A slanted rear leg keeps a gym machine from tipping backwards. It ends in a flat saddle plate that is bolted under a cross tube. A second piece, welded to the saddle, has to stop it from rocking on its bolts. Design that piece.

Datum: the centre of the cross tube's rear face, which is upright and 50 mm high.

- Two M12 bolts pass through the tube from behind, 65 mm either side of the datum and level with it.
- The saddle's top face is 25 mm below the datum. The saddle is 170 mm wide and runs 48 mm out behind the tube.
- The leg comes up from below and ends under the saddle.
- Load: a push on the machine puts up to 1.7 kN upwards on the leg's foot, 235 mm behind the tube's rear face.
- Indoors. One a machine, 300 a year.

The saddle's own bolts lie in one row, so the foot's load tries to tip it about the tube's rear edge. A plate that stands on the saddle and lies against the tube's rear face gives the joint a second direction of support.

I make it a flat rectangle of 6 mm mild steel, 170 × 50 mm. The width matches the saddle, so the weld runs along the whole joint. The height matches the tube, so the plate bears over the full height of its flat rear face.

Two 13 mm holes, 130 mm apart, take the M12 bolts with 1 mm of play for welding errors. They leave 13.5 mm of steel to each end.

The outline and holes are laser cut in one go, with no bend and no machining. The plate is powder coated together with the leg after welding.

The part in FreeCAD (millimetres):

```python
"""Leg bracket, drawn lying flat: the origin is the datum on the tube's rear face, and Z points backwards, away from the tube."""

import FreeCAD as App
import Part
from FreeCAD import Vector

SIDES = (-1, 1)
TUBE = 50
PLATE = 6
CLEAR = {8: 9, 10: 11, 12: 13}
SADDLE = (170, 120)
BRACKET_BOLTS = 130


def pair(span):
    return [s * span / 2 for s in SIDES]


w = SADDLE[0]
h = TUBE
holes = [(x, 0) for x in pair(BRACKET_BOLTS)]
d = CLEAR[12]
corner = 3
thickness = PLATE

plate = Part.makeBox(w, h, thickness, Vector(-w / 2, -h / 2, 0))
upright = [
    e
    for e in plate.Edges
    if abs(e.Vertexes[0].Z - e.Vertexes[1].Z) > thickness / 2
]
plate = plate.makeFillet(corner, upright)

drills = [
    Part.makeCylinder(d / 2, thickness + 2, Vector(x, y, -1)) for x, y in holes
]
result = plate.cut(drills)
Part.show(result)
```
